Four of these carry a stabilised camera in the nose of a drone and keep the rotors' shaking out of its picture.

- Carried mass: 28 g in all, standing on the four.
- The rotors shake the craft at 107 to 142 Hz. The camera should bounce on its dampers below 50 Hz.
- Each damper stands between two level plates, 1.2 mm thick, whose facing sides are 5.2 mm apart. Each plate has a 4.0 mm hole on the damper's axis.
- A stop lets the upper plate rise 1 mm; the damper must stay in both holes over that travel.
- It is fitted by hand from above, with a simple pin, and without glue or screws.
- It must stay equally soft from 0 to 35 °C, outdoors.
- 200,000 a year.

To bounce at 40 Hz, 28 g needs (2π x 40)² x 0.028 = 1,770 N/m, or 0.44 N/mm for each damper. A solid plug in a 4 mm hole would be many times stiffer, so the damper is a hollow ball: 7 mm across, with a wall of 0.5 mm at its middle. In silicone of about 30 Shore A this should give the stiffness wanted; a test must confirm it. At 107 Hz about a sixth of the shaking then gets through. Silicone also keeps its softness in the cold.

At each end a 4 mm neck fills the plate's hole, and a 5.8 mm head grips behind it with 0.9 mm all round. The heads are coned; they fold on their way through the holes and open again. A pin can't simply push them through: the bore is open from end to end and gives it no floor, and a pin that filled it would leave only 0.6 mm all round, which the neck's wall takes up. So a blunt pin of 1 mm tucks the lip through bit by bit. Beside the pin and the neck the hole has 5.4 mm² free, room for over a third of the lip at a time. The lower lip is pressed down from outside the neck; the upper one is levered up, with the pin's tip under the neck inside the ball. A trial must show that the silicone doesn't tear.

The part is pressed in a split mould round a core pin. The neck must stretch from 2.8 to 6 mm to come off the core's bulge, which soft silicone allows.

The model, in CadQuery:

```python
"""Damper. A hollow ball with a neck and a coned head at each end; the heads fold as a thin pin tucks them through their holes."""

import cadquery as cq

WALL = 1.2
DAMPER_D = 7
DAMPER_HEIGHT = 5.2
DAMPER_WALL = 0.5
DAMPER_NECK, DAMPER_BORE, DAMPER_HEAD = 4, 2.8, (5.8, 0.9)

neck, bore, (head, lip), high = DAMPER_NECK / 2, DAMPER_BORE / 2, DAMPER_HEAD, DAMPER_HEIGHT / 2
end = [
    (neck + 0.5, high - 0.4),
    (neck + 0.5, high),
    (neck, high),
    (neck, high + WALL),
    (head / 2, high + WALL),
    (head / 2, high + WALL + 0.4),
    (neck - 0.1, high + WALL + lip),
    (bore, high + WALL + lip),
    (bore, high - 0.2),
]
damper = (
    cq.Workplane("XZ")
    .polyline(end)
    .threePointArc((DAMPER_D / 2 - DAMPER_WALL, 0), (bore, 0.2 - high))
    .polyline([(r, -z) for r, z in reversed(end)])
    .threePointArc((DAMPER_D / 2, 0), (neck + 0.5, high - 0.4))
    .close()
    .revolve(360, (0, 0, 0), (0, 1, 0))
)

result = damper
```
